In the welded floor tray of a motion platform, this short member bridges two parallel beams and helps to carry a leg station. The beams are 80 mm high and their facing sides are 487 mm apart; tops and undersides must finish flush, because a floor sheet lies below and a 12 mm joint plate above. A skewed beam of the same height is welded to its side at 60° to its length, 107 or 269 mm from the inner beam's face depending on position. Two legs, each pulling or pushing with 15.9 kN, can put 21 kN on one of these members where the skewed beam meets it, and the load reverses throughout the ride. It is used indoors, painted after welding; 80 are needed a year.

The part is a beam welded at both ends, with a load of up to 21 kN that changes sign. I use S235 box tube, which welds readily and needs only two square saw cuts at 487 mm.

The 80 mm height follows from the flush faces. A section 40 mm wide with 5 mm walls has a modulus of 19,600 mm³. With simple supports and the load 269 mm from one end, the moment is 21 × 269 × 218/487 = 2,530 N m, or 129 MPa. That is well below the 235 MPa yield, so such a tube bears the peak load.

It doesn't bear that load reversing throughout the ride. 129 MPa each way is a range of 258 MPa, while a tube with a thick plate welded to it bears a range of about 50 MPa for two million cycles; at full load it could crack after some 15,000. So the section is 160 mm wide, 80 mm high and 12.5 mm in the wall. Its modulus of about 115,000 mm³ brings the range down to 44 MPa, and the member weighs 19.5 kg instead of 4.

The added width goes on the side away from the skewed beam, which keeps its place. But the thicker tube's outside corners have a radius of 19 mm, so with straight cuts that beam's top and bottom walls, 5 mm thick, would end 6 to 19 mm short of it. I ask the beam's designer to make these two walls longer at both ends and cut them to follow the corners, so that all four walls can be welded. At the two members that this beam meets at 107 mm, the added width covers a floor anchor and its plate. I ask the designers of the tray and its floor sheet to move each of these two anchors, with its plate and its hole in the sheet, by 130 mm to the other side of the member, against the outer beam; further outward the tray's corner beams leave no room for the plates.

A closed section also resists the twist that the skewed beam brings in from one side: 21 kN at 80 mm from the tube's middle is 1,680 N m, or 7 MPa of shear. There are no holes; the beams and the joint plate are welded to it.

The model, in build123d:

```python
"""End stub."""

import math
from build123d import *

TRAY_W = 2000
TRAY_L = 2300
TRAY_CORNER = 145
WALL_T = 3
BASE_TUBE = (40, 80, 5)  # wide, high, wall
END_STUB_TUBE = (160, 80, 12.5)  # for the legs' reversing load; the width beyond the other beams' lies away from the pad beam
LONG_BEAM_X = -610
CROSS_BEAM_Y = 600
STUB_X = (300, 620)
EARTH_SCREW = 5
BEAM_EARTH_X = 180
FRAME_W, FRAME_L = TRAY_W - 2 * WALL_T, TRAY_L - 2 * WALL_T
BEAM_W = BASE_TUBE[0]
INNER_X, INNER_Y = FRAME_W / 2 - BEAM_W, FRAME_L / 2 - BEAM_W
MAIN_DUCT_Y = (-1000, 1100)
LEFT_DUCT_X, RIGHT_DUCT_X = (-620, -25), (45, 285)
DUCT_SCREW_IN = 40
DECK_W = 1780
DECK_L = 2480
DECK_CORNER = 100
DECK_SCREW = 6
EDGE_TUBE = (80, 40, 6)  # the wall gives a deck screw one diameter of thread
JOIST_TUBE, NOGGIN_TUBE = (80, 60, 6), (80, 60, 4)  # laid flat behind the shallow edge; they carry the upper pads
HEADER_TUBE = (40, 60, 4)
STUB_TUBE = (40, 40, 4)
JOIST_X = (-330, 70, 470)
HEADER_Y = 1060
SEAM_SCREW_Y = 30
JOIST_W, HEADER_W = JOIST_TUBE[0], HEADER_TUBE[0]
DECK_INNER_X, DECK_INNER_Y = DECK_W / 2 - EDGE_TUBE[0], DECK_L / 2 - EDGE_TUBE[0]
POST_INSET, POST_PITCH = 45, 400
LATCH_POST_X, HINGE_POST_X, FRONT_POST_X = -660, 20, 630
FOOT_BOLT = 18
SIDE_POST_Y = [(k - 2.5) * POST_PITCH for k in range(6)]
REAR_POST_X = [(k - 1.5) * POST_PITCH for k in range(4)]
BENCH_TUBE = (40, 40, 3)
BENCH_H, BENCH_Y, BENCH_PITCH = 385, -240, 780
TAB_T = 6
TAB_REACH = 45
SEAT_SCREW_X = 170
BENCH_X = (JOIST_X[1] - TAB_REACH, JOIST_X[2] + TAB_REACH)
BENCH_SPAN = BENCH_X[1] - BENCH_X[0]
BENCH_LEG_Y = [BENCH_Y + k * BENCH_PITCH for k in (-1, 0, 1)]
JOIST_SCREW_Y = sorted([*BENCH_LEG_Y, -SEAM_SCREW_Y, SEAM_SCREW_Y, -BENCH_LEG_Y[0]])
STATIONS = (-60, 60, 180)
METRIC = {4: (0.7, 3.3, 4.5), 5: (0.8, 4.2, 5.5), 6: (1, 5, 6.6), 8: (1.25, 6.8, 9), 10: (1.5, 8.5, 11)}


def square(side):
    return [(sx * side / 2, sy * side / 2) for sx, sy in ((1, 1), (-1, 1), (-1, -1), (1, -1))]


MITRED, SQUARE_CUT = (22.5, -22.5), (0, 0)
MITRE_LOSS = math.tan(math.radians(MITRED[0]))
MAIN_DUCT_SCREW_Y = [MAIN_DUCT_Y[0] + DUCT_SCREW_IN, -CROSS_BEAM_Y / 2, CROSS_BEAM_Y / 2, MAIN_DUCT_Y[1] - DUCT_SCREW_IN]
LEFT_DUCT_SCREW_X = [LEFT_DUCT_X[0] + 2 * DUCT_SCREW_IN, LEFT_DUCT_X[1] - DUCT_SCREW_IN]
RIGHT_DUCT_SCREW_X = [RIGHT_DUCT_X[0] + DUCT_SCREW_IN, RIGHT_DUCT_X[1] - DUCT_SCREW_IN]
LEFT_BAY, RIGHT_BAY = (LONG_BEAM_X + BEAM_W / 2, -BEAM_W / 2), (BEAM_W / 2, INNER_X)
SIDE_BAY, STUB_BAY = (-INNER_X, LONG_BEAM_X - BEAM_W / 2), (CROSS_BEAM_Y + BEAM_W / 2, INNER_Y)
DECK_BAYS = list(zip([-DECK_INNER_X] + [x + JOIST_W / 2 for x in JOIST_X], [x - JOIST_W / 2 for x in JOIST_X] + [DECK_INNER_X]))
DECK_STUB_BAY = (HEADER_Y + HEADER_W / 2, DECK_INNER_Y)
PAD_BEAM_SKEW = 90 + STATIONS[0]


def span(bay):
    return bay[1] - bay[0]


def middle(bay):
    return (bay[0] + bay[1]) / 2


def tube(section, length, mitres=SQUARE_CUT, tapped=(), size=DECK_SCREW, through=()):
    """A length of box tube along x: its cuts, the threads in its top wall and the holes through both walls."""
    return dict(section=section, length=length, mitres=mitres, tapped=list(tapped), size=size, through=list(through))


def foot_threads(places):
    return [(x + dx, POST_INSET - EDGE_TUBE[0] / 2 + dy) for x in places for dx, dy in square(2 * FOOT_BOLT)]


TUBES = {
    "base end beam": tube(BASE_TUBE, FRAME_W - 2 * TRAY_CORNER - BEAM_W * MITRE_LOSS, MITRED, [(BEAM_EARTH_X, 0)], EARTH_SCREW),
    "base side beam": tube(BASE_TUBE, FRAME_L - 2 * TRAY_CORNER - BEAM_W * MITRE_LOSS, MITRED),
    "base corner beam": tube(BASE_TUBE, TRAY_CORNER * math.sqrt(2) - BEAM_W * MITRE_LOSS, MITRED),
    "long beam": tube(BASE_TUBE, 2 * INNER_Y),
    "centre beam": tube(BASE_TUBE, 2 * INNER_Y, tapped=[(y, 0) for y in MAIN_DUCT_SCREW_Y], size=4),
    "left cross beam": tube(BASE_TUBE, span(LEFT_BAY)),
    "left duct beam": tube(BASE_TUBE, span(LEFT_BAY), tapped=[(x - middle(LEFT_BAY), 0) for x in LEFT_DUCT_SCREW_X], size=4),
    "right cross beam": tube(BASE_TUBE, span(RIGHT_BAY)),
    "right duct beam": tube(BASE_TUBE, span(RIGHT_BAY), tapped=[(x - middle(RIGHT_BAY), 0) for x in RIGHT_DUCT_SCREW_X], size=4),
    "side stub": tube(BASE_TUBE, span(SIDE_BAY)),
    "end stub": tube(END_STUB_TUBE, span(STUB_BAY)),
    "pad beam": tube(BASE_TUBE, (span(STUB_X) - BEAM_W) / math.cos(math.radians(PAD_BEAM_SKEW)), (PAD_BEAM_SKEW, PAD_BEAM_SKEW)),
    "deck front edge": tube(EDGE_TUBE, DECK_W - 2 * DECK_CORNER - EDGE_TUBE[0] * MITRE_LOSS, MITRED, foot_threads((LATCH_POST_X, HINGE_POST_X, FRONT_POST_X))),
    "deck rear edge": tube(EDGE_TUBE, DECK_W - 2 * DECK_CORNER - EDGE_TUBE[0] * MITRE_LOSS, MITRED, foot_threads(REAR_POST_X)),
    "deck side edge": tube(EDGE_TUBE, DECK_L - 2 * DECK_CORNER - EDGE_TUBE[0] * MITRE_LOSS, MITRED, foot_threads(SIDE_POST_Y)),
    "deck corner edge": tube(EDGE_TUBE, DECK_CORNER * math.sqrt(2) - EDGE_TUBE[0] * MITRE_LOSS, MITRED),
    "deck header": tube(HEADER_TUBE, 2 * DECK_INNER_X),
    "deck joist": tube(JOIST_TUBE, 2 * HEADER_Y - HEADER_W, tapped=[(y, 0) for y in JOIST_SCREW_Y]),
    "left noggin": tube(NOGGIN_TUBE, span(DECK_BAYS[0])),
    "middle noggin": tube(NOGGIN_TUBE, span(DECK_BAYS[1])),
    "right noggin": tube(NOGGIN_TUBE, span(DECK_BAYS[3])),
    "deck stub": tube(STUB_TUBE, span(DECK_STUB_BAY)),
    "bench leg": tube(BENCH_TUBE, BENCH_H - BENCH_TUBE[0] / 2 - TAB_T, (0, -45)),
    "bench cross tube": tube(BENCH_TUBE, BENCH_SPAN, (45, -45), size=4, through=(-SEAT_SCREW_X, SEAT_SCREW_X)),
    "bench long tube": tube(BENCH_TUBE, BENCH_PITCH - BENCH_TUBE[0]),
}
TUBE_CORNER = 1.5  # outside radius in walls, EN 10210


def box_tube(section, length, mitres, tapped, size, through):
    wide, high, wall = section
    with BuildPart() as part:
        with BuildSketch(Plane.YZ):
            RectangleRounded(wide, high, TUBE_CORNER * wall)
            RectangleRounded(wide - 2 * wall, high - 2 * wall, (TUBE_CORNER - 1) * wall, mode=Mode.SUBTRACT)
        extrude(amount=length / 2 + wide, both=True)
        for end, mitre in zip((-1, 1), mitres):
            split(bisect_by=Plane((end * length / 2, 0, 0), z_dir=(-end, end * math.tan(math.radians(mitre)), 0)))
        if tapped:
            with Locations(*[(x, y, high / 2) for x, y in tapped]):
                Hole(size / 2, wall + 1)
        if through:
            with Locations(*[Location((x, 0, 0), (90, 0, 0)) for x in through]):
                Hole(METRIC[size][2] / 2)
    return part.part


result = box_tube(**TUBES['end stub'])
```
